- Soft pad on the right front jaw of a phone slot. A sprung jaw behind presses the phone against it and against a pad on the left.
- Datum: slot floor z = 0, foot of the front jaw's face y = 0, slot's middle x = 0; the phone is on the +y side.
- Front jaw: hard plastic, x 8.3 to 23.9. Its face leans 1.5° away from the phone. Its top follows a ball of 34.5 mm radius, centred at x 0, y 7.5, z -23.7.
- Floor: 1.6 mm thick, with a slot through it, 4.0 × 1.2 mm, centred at x 14.5, y 0.9.
- Sprung jaw: its face travels from y 8.3 to y 15.0 and leans back about 1° under load.
- Phones: 7.5 to 12 mm thick, pushed in from above.
- Force: up to 7 N on this pad.
- It must not scratch, slip or peel off. Indoors, handled daily.
- 50,000 yearly.

The sprung jaw's travel fixes how thick the pad may be. It must exceed 0.8 mm to grip a 7.5 mm phone and stay under 3 mm to admit a 12 mm one. About 1.8 mm lies between, and leaves a gap of 6.5 to 13.2 mm.

Nitrile rubber takes instant glue, so the whole back can be bonded to the jaw and the pad won't peel when a phone is pushed down. It is compression moulded.

The back leans 1.5° to lie flat on the jaw. The front leans 1° the other way, parallel to the loaded sprung jaw, so the phone is held between faces and not on an edge.

The pad runs from x 10 to 19.5. Its top follows the jaw's curve, 0.5 mm lower, and a ramp 0.7 to 0.8 mm across and 1.2 to 1.3 mm down guides the phone in. A tapered key underneath drops into the floor's slot and places the pad while the glue sets.

CAD program (build123d, mm):

```python
"""Slot liner. Stands on the slot's floor, bonded all over to the right front jaw on its -y side. Its top follows the jaw's curve."""

import math
from build123d import *

RIB_DRAFT = 0.6
GRAIN_DRAFT = 1.5  # textured faces
CROWN_R = 26.8
CROWN_Z = 66.0
CROWN_BALL_R = 34.5
SLOT_W = 15.0
SLOT_Z = 68.0
CROWN_BALL_Z = CROWN_Z - math.sqrt(CROWN_BALL_R**2 - CROWN_R**2)
CRADLE_UNDER_Z = 66.4
LINER_T, LINER_FROM, LINER_TO, LINER_DROP = 1.8, 10.0, 19.5, 0.5
LINER_RAMP, LINER_LEAN, LINER_SQUEEZE = (0.7, 1.0), 1.0, 0.05  # lead-in across and down; leans like the loaded rear jaw
LINER_KEY_X, LINER_KEY_SIZE = 14.5, (4.0, 1.2)


def tan(degrees):
    return math.tan(math.radians(degrees))


def rib(a, b, t, z_root, z_tip, draft=RIB_DRAFT):
    """A straight rib from a to b, t thick at its root."""
    (ax, ay), (bx, by) = a, b
    with BuildPart() as p:
        with BuildSketch(Plane.XY.offset(z_root)):
            with Locations(((ax + bx) / 2, (ay + by) / 2)):
                Rectangle(math.dist(a, b), t, rotation=math.degrees(math.atan2(by - ay, bx - ax)))
        extrude(amount=z_tip - z_root, taper=draft)
    return p.part


centre = (0, CROWN_BALL_Z - SLOT_Z)
edge = math.sqrt((CROWN_BALL_R - LINER_DROP)**2 - (SLOT_W / 2)**2)
face, (across, down) = LINER_T + LINER_SQUEEZE, LINER_RAMP
with BuildPart() as p:
    # A disc with a ramped edge, of which the liner is a part
    with BuildSketch(Plane.YZ):
        with Locations(centre):
            Polygon((-1, 0), (face + 1, 0), (face + 1, edge - down * (1 + 1 / across)), (face - across, edge), (-1, edge), align=None)
    revolve(axis=Axis((0, *centre), (0, 1, 0)))
    with BuildSketch(Plane.YZ.offset(LINER_FROM)):
        Polygon((0, 0), (face, 0), (face + SLOT_W * tan(LINER_LEAN), SLOT_W), (-SLOT_W * tan(GRAIN_DRAFT), SLOT_W), align=None)
    extrude(amount=LINER_TO - LINER_FROM, mode=Mode.INTERSECT)
    # The key that places it in the floor
    length, t = LINER_KEY_SIZE
    add(rib((LINER_KEY_X - length / 2, LINER_T / 2), (LINER_KEY_X + length / 2, LINER_T / 2), t, 0, CRADLE_UNDER_Z - SLOT_Z, 8))

result = p.part
```
